A training cart carries its controller panel on a shelf between its two steel sides. Design the shelf; 150 are needed a year.

Datum: the cart's centreline and front, with heights from the floor.

- The sides' inner skins are 372 mm apart and 825 mm long.
- A boxed post fills each corner, up to 22.5 mm from the cart's front or rear end.
- The shelf's top lies 305 mm above the floor and should fill the space between the posts.
- The panel with its devices weighs 7 kg. It stands on four rubber feet at x = ±147 mm, 38 and 270 mm from the front.
- An M4 screw comes up through each foot from below, into a thread whose place varies by about half a millimetre.
- The shelf also braces the sides against each other, and stays in for the cart's life.
- Dry classroom; hands reach its front edge.

The load is small: 7 kg on four feet is 17 N each. Bracing the sides matters more, so the shelf is a shallow tray welded in on both sides.

It is laser-cut from 1.5 mm DC01, bent, and powder-coated with the cart. All four edges turn down 18 mm. The long flanges lie flat on the side skins and give the welds their length. The front and rear flanges stiffen the free edges, and turn the cut edge away from hands.

The tray is 372 mm wide, to meet both skins. It is 779 mm long, which leaves 0.5 mm to the posts at each end. The flanges stop 3 mm short of the corners, so the bends do not run into each other.

Four 5.5 mm holes take the M4 screws with 0.75 mm of play all round, which covers the spread of the threads above.

CAD program (FreeCAD, mm):

```python
"""Shelf. Origin: the middle of its top, 412.5 mm behind the cart's front and 305 mm above the floor; y runs to the rear."""

import FreeCAD as App
import Part
from FreeCAD import Vector

BOTH = (-1, 1)
CLEAR = {3: 3.4, 4: 4.5, 5: 5.5, 2.9: 3.2, 4.2: 4.6}
CART_W = 375
CART_D = 825
SHEET = 1.5  # all bends have an inside radius of one thickness
INSIDE = CART_W - 2 * SHEET
SHELF_Y = 23
SHELF_LIP = 18
STAND_X = 147
FOOT_Y = (38, 270)


def rounded(half, span, top, r):
    """A block down to the lip's lower edge, its two top edges along y rounded."""
    block = Part.makeBox(2 * half, 2 * span, top + SHELF_LIP, Vector(-half, -span, -SHELF_LIP))
    edges = [e for e in block.Edges
             if abs(e.CenterOfMass.z - top) < 1e-6 and abs(abs(e.CenterOfMass.x) - half) < 1e-6]
    return block.makeFillet(r, edges)


def folded(half, span, t):
    """Sheet of thickness t with a lip bent down at each x end, with an inside radius of t."""
    return rounded(half, span, 0, 2 * t).cut(rounded(half - t, span, -t, t))


end, half, bend = CART_D / 2 - SHELF_Y, INSIDE / 2, 2 * SHEET
lengthwise = folded(end, half - bend, SHEET).rotated(Vector(0, 0, 0), Vector(0, 0, 1), 90)
crosswise = folded(half, end - bend, SHEET)
shelf = lengthwise.fuse(crosswise).removeSplitter()

holes = [
    Part.makeCylinder(CLEAR[5] / 2, SHEET, Vector(s * STAND_X, y - CART_D / 2, -SHEET))
    for s in BOTH for y in FOOT_Y
]
shelf = shelf.cut(holes)

result = shelf
Part.show(result)
```
